A servo motor with a 60 mm square flange hangs on this part, which also sets the tension of its toothed belt. The flange has a 50 mm pilot, 2.5 mm high, and four M4 threads on a 70 mm circle, at 45°. Measured from the motor's axis, with y within 25° of the belt's run and pointing to the driven pulley, three cast posts with M4 threads stand at (-39, -3), (-39, 17) and (18, 43). The motor must shift 4 mm along y while a fitter pulls it with a spring balance and then locks it. The belt pulls with up to 250 N. A second motor in the same arm has its posts mirrored about x. Two a robot make 3,000 a year.

The belt pulls parallel to the flange, so a flat piece does, laser cut from 3.04 mm DC01 steel. The thickness also swallows the motor's 2.5 mm pilot, which leaves the belt side flat.

A 50.5 mm hole clears the pilot, and four 4.5 mm holes take the motor screws. Three slots, 4.5 mm wide with 4 mm of travel, lie over the posts and run along y. With about 3 kN in each M4 and a friction of 0.12, the three hold 3 × 3,000 × 0.12 = 1,080 N against the belt's 250 N.

The outline follows the motor and reaches out only to the posts: a broad edge on one side for two slots, and an ear for the third. A 4 mm hole in the broad edge, at (-35, -14), takes the hook of the spring balance. The belt tightens as the motor moves toward -y, and a straight pull that way from a hole near the ear, at (4, 37), would run into the motor's own pulley, 36 mm across its flanges. At (-35, -14) the hole clears the motor's flange by 3 mm and the pull passes 17 mm beside the pulley. The screws at y = -3 and 43 keep the plate from turning, and rub in their slots with up to 2 × 35 / 46 × 0.12 = 18% of the pull, so the fitter taps the plate free before reading the balance.

Nothing on the plate has a front or back, so turned over it fits the mirrored posts.

The part in CadQuery (millimetres):

```python
"""Arm motor plate."""

import cadquery as cq

CLEAR = {2.5: 2.9, 3: 3.4, 4: 4.5, 5: 5.5, 8: 9, 12: 13.5}
THICK_SHEET = 3.04

MOTOR_60 = {"pilot": 50, "pcd": 70, "screws": 4}
TENSION_TRAVEL, HOOK_HOLE = 4, 4  # a spring balance in the hole pulls the plate while its screws are tightened
J2_SLOTS = [(-39, -3), (-39, 17), (18, 43)]

motor = MOTOR_60
outline = [(-44.5, -8), (-30, -31), (31, -31), (31, 29), (23, 50), (10, 50), (-10, 31), (-31, 31), (-44.5, 25)]
slots = J2_SLOTS
hook = (-35, -14)  # beside the motor's flange, so that the pull toward -y misses the motor's pulley

plate = (
    cq.Workplane("XY")
    .polyline(outline)
    .close()
    .extrude(THICK_SHEET)
    .edges("|Z")
    .fillet(4)
)
plate = (
    plate.cut(
        cq.Workplane("XY")
        .pushPoints(slots)
        .slot2D(TENSION_TRAVEL + CLEAR[4], CLEAR[4], 90)
        .extrude(THICK_SHEET)
    )
    .cut(cq.Workplane("XY").circle((motor["pilot"] + 0.5) / 2).extrude(THICK_SHEET))
    .cut(
        cq.Workplane("XY")
        .polarArray(motor["pcd"] / 2, 45, 360, motor["screws"])
        .circle(CLEAR[4] / 2)
        .extrude(THICK_SHEET)
    )
    .cut(cq.Workplane("XY").center(*hook).circle(HOOK_HOLE / 2).extrude(THICK_SHEET))
)

result = plate
```
